One pin joins a forearm's fork to an upper arm and also carries a freely turning crank behind the fork. Taking the fork's rear face as datum, its front face is 41 mm ahead and both ears, with the bushes between them, have 8 mm bores; to the rear, the crank's two bearings, with inner rings 8 mm inside and 9.8 mm outside, start at 2.5 mm and span 27.6 mm, followed by a 1 mm shim, and an M5 nut 14 mm across and 6 mm thick goes on each end. The front nut must clamp fork and bushes with 4 kN, the rods pull the crank with up to 300 N at 19.3 mm behind the datum, the joint gets splashed, and 200 pins are needed a year.

A 14 mm collar, 2 mm thick, takes the clamping force against the fork. Behind it a land of 9.6 mm touches only the bearing's inner ring.

The front shank is ground to 7.99 mm and ends 0.5 mm inside the fork's front face, so the nut pulls on the fork and not on the shank's shoulder. The rear stub is 7.98 mm and 28.6 mm long, so its nut stops on the stub's shoulder and the shim alone sets the preload.

The thread's relief groove is 3.9 mm: 4,000 / 11.9 = 335 MPa. At the stub's undercut, 300 N × 16.8 mm gives 118 MPa. Stainless 420, hardened to about 34 HRC, takes both and resists splashes.

I turn it from both ends and grind shank and stub in one holding, between centres. With plain ends a collet would have to hold one while the other is ground, in two holdings. So each 3.9 mm end face has a 60° centre hole, 1 mm at the pilot and 2.1 mm at the mouth, which leaves 0.9 mm of the face all round. It is 1.9 mm deep and ends 4 mm short of the relief groove, whose section stays whole. Shank and stub each have an undercut at the root where the wheel runs out.

The model, in FreeCAD:

```python
"""Elbow pin."""

import math

import FreeCAD as App
import Part
from FreeCAD import Vector

SLIP = 0.02  # off the seat of the crank bearings' inner rings, where retaining compound fills it
PIN_PLAY = 0.01  # off the ground pivot pins: h6
EDGE = 0.3
PITCH = {2: 0.4, 3: 0.5, 4: 0.7, 5: 0.8, 6: 1, 8: 1.25}
CRANK_BEARING, CRANK_SHIM = (8, 14, 4, 15.6, 0.8), (8.1, 10, 1)  # MF148-2RS
ELBOW_PIN_D = 8
PIN_THREAD = 5
PIN_NUT_D = 14
PIN_NUT_THICK = 6
PIN_COLLAR, PIN_LAND, PIN_LAND_D = 2, 0.5, 9.6  # between fork and crank; the land touches the inner ring only
PIN_SHORT = 0.5  # the front shank ends so far inside the fork's front ear; at 4 N m the nut clamps with 4 kN, and an elbow's faces grip 25 N m
CRANK_HUB = 26
FORK_FACE = 20.5
CRANK_SPAN = CRANK_HUB + 2 * CRANK_BEARING[4]  # over its two bearings


def half_section(points):
    """A face to revolve, from (radius, height) corners."""
    corners = [Vector(radius, 0, height) for radius, height in points]
    return Part.Face(Part.makePolygon(corners + corners[:1]))


def relief(thread):
    """Diameter and width of the groove in which a thread ends."""
    return round(thread - 1.4 * PITCH[thread], 1), 2 * PITCH[thread]


PIN_UNDERCUT = (0.4, 0.8)  # off the diameter, and wide: where the grinding wheel runs out
PIN_CENTRE = (1, 2.1, 1.6)  # pilot, mouth and depth, without the drill's point, of the 60-degree hole in each end: the pin is ground between them
PIN_TAIL = PIN_NUT_THICK + 1.5
ELBOW_SHANK = (ELBOW_PIN_D - PIN_PLAY, 0, 2 * FORK_FACE - PIN_SHORT)
CRANK_STUB = (CRANK_BEARING[0] - SLIP, -PIN_COLLAR - PIN_LAND, -PIN_COLLAR - PIN_LAND - CRANK_SPAN - CRANK_SHIM[2])


def threaded_shank(diameter, root, shoulder):
    """(radius, z) corners from a shank's root to the bottom of the centre hole in its end."""
    groove, width = relief(PIN_THREAD)
    pilot, mouth, drilled = PIN_CENTRE
    slope = math.tan(math.radians(30))
    r, neck, length = diameter / 2, (diameter - PIN_UNDERCUT[0]) / 2, abs(shoulder - root)
    end = length + PIN_TAIL
    corners = [(neck, 0), (neck, PIN_UNDERCUT[1]), (r, PIN_UNDERCUT[1]), (r, length - EDGE), (r - EDGE, length), (groove / 2, length), (groove / 2, length + width),
               (PIN_THREAD / 2, length + width), (PIN_THREAD / 2, end - (PIN_THREAD - groove) / 2), (groove / 2, end),
               (mouth / 2, end), (pilot / 2, end - (mouth - pilot) / 2 / slope), (pilot / 2, end - drilled), (0, end - drilled - pilot / 2 * slope)]
    return [(radius, root + math.copysign(along, shoulder - root)) for radius, along in corners]


def make_elbow_pin():
    """Origin where its collar bears on the fork. The shank at +z clamps the fork on the arm's bushes; the stub at -z carries the crank."""
    collar = [(PIN_LAND_D / 2, CRANK_STUB[1]), (PIN_LAND_D / 2, -PIN_COLLAR), (PIN_NUT_D / 2, -PIN_COLLAR), (PIN_NUT_D / 2, 0)]
    profile = half_section([*threaded_shank(*CRANK_STUB)[::-1], *collar, *threaded_shank(*ELBOW_SHANK)])
    return profile.revolve(Vector(0, 0, 0), Vector(0, 0, 1), 360)


result = make_elbow_pin()
Part.show(result)
```
